Under the flash lamp of a solar cell tester, two glasses 220 mm square lie between three rings of silicone sponge, 220 mm outside and 200 mm inside, and must be held down evenly without blocking the 200 mm square beam. The stack is 12 mm high when loose and has to be pressed to 10 mm, where eight spacers 8 mm across end the squeeze; they stand round M4 screws 114.2 mm from the beam's axis on all four sides, in pairs 120 mm apart, and the sponge then pushes back with about 0.04 MPa. Reflector walls stand 124 mm in front of and behind the axis, lamp pillars begin 133 mm to its left and right, and the yearly need is 150.

Glass must not be clamped by hard points, so this frame presses on the sponge, and the spacers set how far. It is a flat ring of 3 mm 6061-T6, laser cut and anodised, with no bends or threads.

The opening is 200 mm square, equal to the beam, and covers the sponge's full 10 mm rim. The outside is 242 mm square. That leaves 4.5 mm of metal outside the 4.5 mm screw holes, and 3 mm to the reflector's walls.

The sponge pushes with (220² - 200²) x 0.04 = 336 N, or 42 N for each of eight screws. Along a side this is about 0.4 N/mm. Over the 120 mm between two screws, a 21 x 3 mm strip hinged at both ends would bow by 0.3 mm. That is small beside the 2 mm of squeeze, and the frame's continuous corners reduce it further.

The model, in FreeCAD:

```python
"""Filter frame."""

import FreeCAD as App
import Part
from FreeCAD import Vector

CLEAR = {3: 3.4, 4: 4.5, 5: 5.5, 6: 6.6, 8: 9}
APERTURE = 200
GLASS = 220
FILTER_FRAME, SPACER_D, SPACER_PITCH = (242, 242, 3), 8, 120


def rounded_plate(width, length, thickness, radius):
    """A plate centred on the z axis, with its top at z = 0 and its upright edges rounded."""
    plate = Part.makeBox(width, length, thickness, Vector(-width / 2, -length / 2, -thickness))
    upright = [e for e in plate.Edges if e.BoundBox.ZLength > thickness / 2]
    return plate.makeFillet(radius, upright)


def holes(places, d, depth):
    """Holes that enter at the places, against z."""
    return [Part.makeCylinder(d / 2, depth, place, Vector(0, 0, -1)) for place in places]


FILTER_FIX = [
    App.Rotation(Vector(0, 0, 1), turn).multVec(Vector(x, (GLASS + SPACER_D) / 2 + 0.2, 0))
    for turn in range(0, 360, 90)
    for x in (-SPACER_PITCH / 2, SPACER_PITCH / 2)
]

frame = rounded_plate(*FILTER_FRAME, 4)
frame = frame.cut(rounded_plate(APERTURE, APERTURE, FILTER_FRAME[2], 5))
frame = frame.cut(holes(FILTER_FIX, CLEAR[4], FILTER_FRAME[2]))

result = frame
Part.show(result)
```
